Two of these rails guide the sliding fingers of an air gripper, so we need 2,400 a year, and one part has to serve on either side. Each lies in a 44 mm long pocket, 3.96 mm deep, and must stand 0.04 mm proud of it to be clamped; its front faces the finger bases across a 0.5 mm gap, where crossed rollers 1.5 mm in diameter and 1.4 mm long run in matching 90° grooves at mid height, slid in from the ends and loaded with up to about 100 N each. The back is 3.7 mm behind the front and meets either a fixed wall with a 2 mm pin, 9.5 mm from mid length and projecting 1.2 mm, or four set screws with 1.5 mm points at 5 and 14 mm each side of mid length.

Small rollers at 100 N need a hard track, so the rail is 100Cr6, sawn from drawn bar, milled, hardened through and ground all round. Its section is 4 × 3.7 mm, which gives the 0.04 mm of clamping height.

The 90° groove is 0.81 mm deep to its theoretical root: two such grooves and the 0.5 mm gap make up the 2.12 mm diagonal of a 1.5 mm roller. A relief 0.4 mm wide and 1 mm deep lets the grinding wheel finish both flanks. Over the last 0.8 mm at each end the groove deepens by 0.2 mm, so the rollers enter without catching.

The back carries both sets of keys. A 2.2 mm hole, 1.6 mm deep, takes the pin, and four 1.7 mm seats, 0.5 mm deep, take the screw points. One drawing and one grinding set-up then cover both sides. Under the pin hole 1.1 mm of steel remains to the groove's relief.

CAD program (build123d, mm):

```python
"""Rail. Runs along Z; the raceway is in the face at y = 0."""

import math
from build123d import *

BODY_W = 44
RAIL_H, RAIL_W, RAIL_EDGE = 4, 3.7, 0.2
GUIDE_GAP = 0.5
ROLLER_D = 1.5
VEE_DEPTH = ROLLER_D / math.sqrt(2) - GUIDE_GAP / 2
RELIEF_W, RELIEF_DEPTH = 0.4, 1  # grinding relief in the root of each vee
VEE_LEAD, VEE_RUN = 0.2, 0.8  # each vee deepens toward both ends, where the rollers are slid in
RAIL_PIN_Z = 9.5
RAIL_HOLE_D = 2.2
RAIL_HOLE_DEPTH = 1.6
PRELOAD_Z = (-14, -5, 5, 14)
DOG_SEAT_D = 1.7
DOG_SEAT_DEPTH = 0.5
DOWN = (Align.CENTER, Align.CENTER, Align.MAX)


def outline(corners):
    """A sketch from corners (x, y, radius)."""
    with BuildSketch(mode=Mode.PRIVATE) as sketch:
        Polygon(*[corner[:2] for corner in corners], align=None)
        for x, y, radius in corners:
            if radius:
                fillet(sketch.vertices().sort_by_distance((x, y, 0))[0], radius)
    return sketch.sketch


def facing(direction, points):
    """Places on a face that looks along direction."""
    return Locations(*[Plane(point, z_dir=direction).location for point in points])


def vee_section():
    """A 90 degree raceway with its relief, sunk below y = 0."""
    half = [(RELIEF_W / 2, -RELIEF_DEPTH, 0), (RELIEF_W / 2, RELIEF_W / 2 - VEE_DEPTH, 0), (VEE_DEPTH, 0, 0)]
    return outline(half + [(-x, y, 0) for x, y, _ in reversed(half)])


def vee_run_in():
    """The ramps at an end of a raceway that runs along Z, deepest at z = 0."""
    sections = []
    for z, lead in ((-2 * VEE_RUN, -VEE_LEAD), (0, VEE_LEAD), (2 * VEE_RUN, -VEE_LEAD)):
        with BuildSketch(Plane.XY.offset(z), mode=Mode.PRIVATE) as section:
            RegularPolygon(VEE_DEPTH + lead, 4)
        sections.append(section.sketch)
    with BuildPart(mode=Mode.PRIVATE) as ramps:
        loft(sections, ruled=True)
    return ramps.part


with BuildPart() as rail:
    with BuildSketch() as section:
        Rectangle(RAIL_H, RAIL_W, align=(Align.CENTER, Align.MAX))
        chamfer(section.vertices().group_by(Axis.Y)[0], RAIL_EDGE)
        add(vee_section(), mode=Mode.SUBTRACT)
    extrude(amount=BODY_W / 2, both=True)
    with Locations((0, 0, -BODY_W / 2), (0, 0, BODY_W / 2)):
        add(vee_run_in(), mode=Mode.SUBTRACT)
    with facing((0, -1, 0), [(0, -RAIL_W, z) for z in PRELOAD_Z]):
        Cylinder(DOG_SEAT_D / 2, DOG_SEAT_DEPTH, align=DOWN, mode=Mode.SUBTRACT)
    with facing((0, -1, 0), [(0, -RAIL_W, RAIL_PIN_Z)]):
        Cylinder(RAIL_HOLE_D / 2, RAIL_HOLE_DEPTH, align=DOWN, mode=Mode.SUBTRACT)

result = rail.part
```
